A servo's small motor needs a pinion on its shaft. Heights in mm from the pinion's lower face.

- Shaft: ⌀1, knurled, 20,000 rpm, 2.5 mN m at stall with constant reversing. The pinion may not slip.
- Mate: a 40-tooth wheel of glass-filled nylon (PA6-GF30), module 0.3, 20 degrees, shift -0.4, at 7.2 centres, from 0.5 to 1.4. Reduction five to one.
- Chamber: ⌀3.6, open on the wheel's side, with its roof at 2.2. The motor's boss ends 0.2 below the pinion.
- Greased.
- 200,000 a year.

Eight teeth give the five-to-one reduction. A pinion this small has little wall between bore and tooth root, and it must survive a press fit, so I make it in metal. C360 brass turns and hobs cleanly. The glass in the wheel's nylon wears brass, though. Grease and a light tooth load, 2.1 N at stall, slow that, but a life run in the servo must still show that the teeth last. If they don't, the same pinion is hobbed in free-cutting steel.

The teeth are shifted +0.4. That thickens their roots, reduces the undercut that eight teeth suffer, and leaves 0.47 mm of wall round the bore. The tips are ⌀3.18, which clears the chamber by 0.21.

The bore is ⌀0.95 for a firm press on the knurl. A length of 1.8 is twice the wheel's face: it gives the press fit more grip, and covers the wheel even if the pinion sits a little high or low. It stays a plain toothed cylinder, so it can be hobbed, with no hub in the way.

The model, in CadQuery:

```python
"""Motor pinion. Pressed on the motor's knurled shaft"""

import math
import cadquery as cq

STAGE_1 = 0.3, 8, 20, 0.4  # module, pinion, pressure_angle, shift
PINION_ADDENDUM, THINNING = 0.9, 0.04  # in modules
PINION_H = 1.8
PINION_GRIP = 0.05
MOTOR_SHAFT_D = 1
TO_LEAD = 0


def polar(radius, angle):
    return radius * math.cos(angle), radius * math.sin(angle)


def teeth(stage, mate):
    """Involute teeth with round roots; a pinion's flanks run down to its base circle.
    Toward its mate, at that angle from x, a pinion has a gap."""
    module, count, pressure_angle, shift = stage
    pressure, pitch = math.radians(pressure_angle), 2 * math.pi / count
    base = module * count / 2 * math.cos(pressure)
    tip, root = module * (count / 2 + shift + PINION_ADDENDUM), module * (count / 2 + shift - 1.25)
    half_at_base = (math.pi / 2 + 2 * shift * math.tan(pressure) - THINNING) / count + math.tan(pressure) - pressure
    last = math.sqrt((tip / base) ** 2 - 1)
    rolls = [last * k / 4 for k in range(5)]
    flank = [(base * math.hypot(1, t), half_at_base - t + math.atan(t)) for t in rolls]

    places = [math.radians(mate) + pitch * (k + 0.5) for k in range(count)]
    outline = cq.Workplane("XY").moveTo(*polar(base, places[0] - half_at_base))
    for place in places:
        rising = [polar(r, place - half) for r, half in flank]
        falling = [polar(r, place + half) for r, half in reversed(flank)]
        outline = (
            outline.spline(rising[1:], includeCurrent=True)
            .threePointArc(polar(tip, place), falling[0])
            .spline(falling[1:], includeCurrent=True)
            .threePointArc(polar(root, place + pitch / 2), polar(base, place + pitch - half_at_base))
        )
    return outline.close()


result = (
    teeth(STAGE_1, TO_LEAD)
    .extrude(PINION_H)
    .faces(">Z")
    .workplane(origin=(0, 0, PINION_H))
    .hole(MOTOR_SHAFT_D - PINION_GRIP)
)
```
